When a burner is locked onto its cartridge, this small part pushes the cartridge's sprung plug off its seat and lets the gas through. It is fixed in a 3 mm bore that runs up at least 6 mm from the floor of the burner's inlet socket; below that floor it passes through a sealing ring with a 4 mm bore and 4 mm height, which bulges inward when squeezed and needs room to do so. The closed plug lies 4.6 mm below the floor and must be moved 0.6 mm against up to 70 N, while 55 g/h of butane and propane flows past to a 0.16 mm jet even with the plug flat against the tip; 50,000 are needed a year.

The tip must stand 4.6 + 0.6 = 5.2 mm below the floor, so that length is held by a collar, 4 mm across and 0.6 mm thick, that bears on the floor. The plug's 70 N goes through the collar and not through the press fit. The shank is 3.03 mm in the 3 mm bore, over 3.3 mm, with a 0.5 mm lead at its end.

Below the collar the tube is 2.4 mm across, which leaves the seal 0.8 mm all round to bulge into. Its 1.2 mm bore has 56 times the jet's area.

A flat plug would close that bore, so a 1 mm cross hole, 1.2 mm from the tip, lets gas in from the side. Across that hole, 70 N on 2.1 mm² gives 33 MPa, little for brass. C360 turns and drills cleanly at this size.

The model, in FreeCAD:

```python
"""Pusher. Opens the cartridge's plug; the cross port stays free when the plug lies on its tip.

Z points up into the burner; the socket's floor is at SOCKET_TOP, 9.95 mm above the origin.
"""

import FreeCAD as App
import Part
from FreeCAD import Vector

SPIGOT_Z, PLUG_Z = 7.6, 5.9
SEAL_FIRST, PLUG_LIFT, LOCK_RESERVE = 0.5, 0.6, 0.5
CORE_PLAY = 0.05
CARTRIDGE_SEAL = (4, 4)
PUSHER_Z = PLUG_Z - CORE_PLAY - PLUG_LIFT - LOCK_RESERVE
SOCKET_TOP = PUSHER_Z + SPIGOT_Z - PLUG_Z - SEAL_FIRST + CARTRIDGE_SEAL[1]
CORE_BORE = 3
PUSHER_D, PUSHER_L, PUSHER_BORE, PUSHER_PRESS = 2.4, 9, 1.2, 0.03
PUSHER_COLLAR, PUSHER_PORT_D = (4, 0.6), 1
PUSHER_TOP, PUSHER_PORT_Z = PUSHER_Z + PUSHER_L, PUSHER_Z + 1.2


def half_section(*points):
    """A face to revolve about Z, from (radius, height) points."""
    corners = [Vector(radius, 0, height) for radius, height in points]
    return Part.Face(Part.makePolygon(corners + corners[:1]))


PUSHER_TIP = [(PUSHER_D / 2 - 0.2, PUSHER_Z), (PUSHER_D / 2, PUSHER_Z + 0.2), (PUSHER_D / 2, SOCKET_TOP - PUSHER_COLLAR[1]), (PUSHER_COLLAR[0] / 2, SOCKET_TOP - PUSHER_COLLAR[1])]
PUSHER_SHANK = [(CORE_BORE / 2 - 0.15, PUSHER_TOP), ((CORE_BORE + PUSHER_PRESS) / 2, PUSHER_TOP - 0.5), ((CORE_BORE + PUSHER_PRESS) / 2, SOCKET_TOP), (PUSHER_COLLAR[0] / 2, SOCKET_TOP)]

profile = half_section((PUSHER_BORE / 2, PUSHER_Z), *PUSHER_TIP, *PUSHER_SHANK[::-1], (PUSHER_BORE / 2, PUSHER_TOP))
pusher = profile.revolve(Vector(0, 0, 0), Vector(0, 0, 1), 360)
port_length = PUSHER_D + 1
port = Part.makeCylinder(PUSHER_PORT_D / 2, port_length, Vector(-port_length / 2, 0, PUSHER_PORT_Z), Vector(1, 0, 0))
pusher = pusher.cut(port)

result = pusher
Part.show(result)
```
